- Corner upright of a welded vehicle frame that carries a deck with conveyors and a robot arm. Datum: the middle of its height.
- Above and below it meets a long rail, 45 mm square, flush with it on both sides. The frame's outer corners lie 200 mm above and below the datum. The rails' ends are cut on a slope, 50 mm along by 45 mm high.
- End rails, 45 mm square, butt against its inner side at top and bottom.
- A side panel may be fixed to its outer side at two points, 100 mm above and below the datum, on the centre line; each needs a 4.2 mm hole.
- Load: 500 N down, and 60 N along the vehicle at the top when it accelerates.
- Indoors, wiped with alcohol.
- 20 a year, for all four corners.

The rails' sloping ends fix the shape: a tube 50 mm wide along the vehicle and 45 mm deep, mitred to the same slope. It is 400 mm long on the outer edge and 310 mm on the inner one. The mitre closes the tube's ends and leaves no open corner to clean.

Stainless 304 box tube needs no paint, so alcohol can't lift any. It is cut on the saw and drilled in a jig. Strength doesn't set the 3 mm wall: 500 N on 524 mm² is 1 MPa, and 60 N at the top adds 3 MPa at most in bending. The wall gives the welds enough metal.

Both ends are cut alike and the two 4.2 mm panel holes lie evenly about the middle, through the outer wall only. Turned end for end, the same post fits the opposite corner, so one piece serves all four.

CAD program (build123d, mm):

```python
"""Post."""

import math
from functools import cache
from build123d import *

BAY_Z, DECK_Z = 355, 755
RAIL, POST, WALL, TUBE_R = 45, 50, 3, 3.5
SIDE_PANEL_HOLE = 4.2
POST_HOLES = 200
CUT, KEEP = Mode.SUBTRACT, Mode.INTERSECT


def about(half, middle=0):
    return (middle - half, middle + half)


def ring(pcd, count, start=0):
    return [(pcd / 2 * math.cos(a), pcd / 2 * math.sin(a)) for a in (math.radians(start + 360 * k / count) for k in range(count))]


def rect(u, v, r=0):
    with BuildSketch(mode=Mode.PRIVATE) as sketch:
        with Locations((sum(u) / 2, sum(v) / 2)):
            Rectangle(abs(u[1] - u[0]), abs(v[1] - v[0]))
        if r:
            fillet(sketch.vertices(), r)
    return sketch.sketch


def discs(d, points=((0, 0),)):
    with BuildSketch(mode=Mode.PRIVATE) as sketch:
        with Locations(*points):
            Circle(d / 2)
    return sketch.sketch


def polygon(points):
    with BuildSketch(mode=Mode.PRIVATE) as sketch:
        Polygon(*points, align=None)
    return sketch.sketch


def prism(sketch, axis, span, mode=Mode.ADD):
    """Extrudes a sketch, drawn in (y, z), (x, z) or (x, y), over a span of the axis "x", "y" or "z"."""
    low, high = sorted(span)
    plane = {"x": Plane.YZ.offset(low), "y": Plane.XZ.offset(-high), "z": Plane.XY.offset(low)}[axis]
    return extrude(plane * sketch, high - low, dir=plane.z_dir, mode=mode)


def box_tube(w, h, z):
    prism(rect(about(w / 2), about(h / 2), TUBE_R) - rect(about(w / 2 - WALL), about(h / 2 - WALL), TUBE_R - WALL), "z", z)


@cache
def make_post():
    half = (DECK_Z - BAY_Z) / 2
    with BuildPart() as post:
        box_tube(POST, RAIL, about(half))
        prism(polygon([(POST / 2, -half), (POST / 2, half), (-POST / 2, half - RAIL), (-POST / 2, RAIL - half)]), "y", about(RAIL), KEEP)
        prism(discs(SIDE_PANEL_HOLE, ring(POST_HOLES, 2, 90)), "y", (-RAIL, 0), CUT)
    return post.part


result = make_post()
```
